- Shades slotted light sensors as a carriage passes, to signal limits and origin.
- Datum: the carriage's middle plane, its mid length, and a downward seat face.
- Seat: 12.2 mm long in the direction of travel, from 18.75 to 36 mm out; M2.5 threads 21.8 out, 3 each side of mid length.
- Sensors: slot 3.1 wide, centred 35.5 out; beam 11.4 below the seat, slot floor 14.9 below.
- Limit beams stand 256.5 mm from mid travel and must be cut at 250.5, at both ends.
- Fixed neighbours: a rail, 4 below the seat and out to 30; a cover 37.5 out; the sensor boards' sockets and plugs, in line with the slots, their tops 14.4 below the seat.
- Speed 120 mm/s; no load but its own weight.
- Clean room air; the edge must stay sharp and opaque for years.
- 150 a year.

Cutting the limit beams 6 mm early at both ends calls for a flag 12 wide, centred on the carriage. It is an angle of 0.8 mm stainless sheet, cut by laser and bent once. Stainless is opaque and needs no coating that could build up on the switching edges.

In the 3.1 mm slot the sheet has 1.15 on each side. The tip hangs 13.2 below the seat, which is 1.8 past the beam and still 1.7 above the slot's floor. It passes over the boards' sockets and plugs with 1.2 to spare.

The flat leg reaches 16.9 across, over the rail, with 3.2 below it for the heads of two M2.5 screws. Its width almost fills the seat, which keeps it square while the screws are tightened.

The model, in FreeCAD:

```python
"""Flag. x = 0 is the carriage's mid length and y = 0 its middle plane, with outward along -y; the seat face is at z = 32."""

import FreeCAD as App
import Part
from FreeCAD import Vector

SIDES = (-1, 1)
M25_CLEAR = 2.9
SENSOR_Y = -35.5
FLAG_W, FLAG_T, FLAG_Y, FLAG_TOP, FLAG_BOTTOM = 12, 0.8, -19, 32, 18.8
FLAG_BOLTS = [(s * 3, -21.8) for s in SIDES]


def prism(corners, x0, x1):
    """A section in y and z, drawn from x0 to x1, through corners (y, z) or (y, z, radius)."""
    points = [Vector(x0, corner[0], corner[1]) for corner in corners]
    solid = Part.Face(Part.makePolygon(points + points[:1])).extrude(Vector(x1 - x0, 0, 0))
    for y, z, radius in (corner for corner in corners if len(corner) > 2):
        middle = Vector((x0 + x1) / 2, y, z)
        edges = [e for e in solid.Edges if e.CenterOfMass.distanceToPoint(middle) < 1e-4]
        solid = solid.makeFillet(radius, edges)
    return solid


outside, inside = SENSOR_Y - FLAG_T / 2, SENSOR_Y + FLAG_T / 2
flag = prism([(FLAG_Y, FLAG_TOP), (outside, FLAG_TOP, 2 * FLAG_T), (outside, FLAG_BOTTOM), (inside, FLAG_BOTTOM),
              (inside, FLAG_TOP - FLAG_T, FLAG_T), (FLAG_Y, FLAG_TOP - FLAG_T)], -FLAG_W / 2, FLAG_W / 2)
for x, y in FLAG_BOLTS:
    flag = flag.cut(Part.makeCylinder(M25_CLEAR / 2, FLAG_T, Vector(x, y, FLAG_TOP - FLAG_T)))

result = flag
Part.show(result)
```
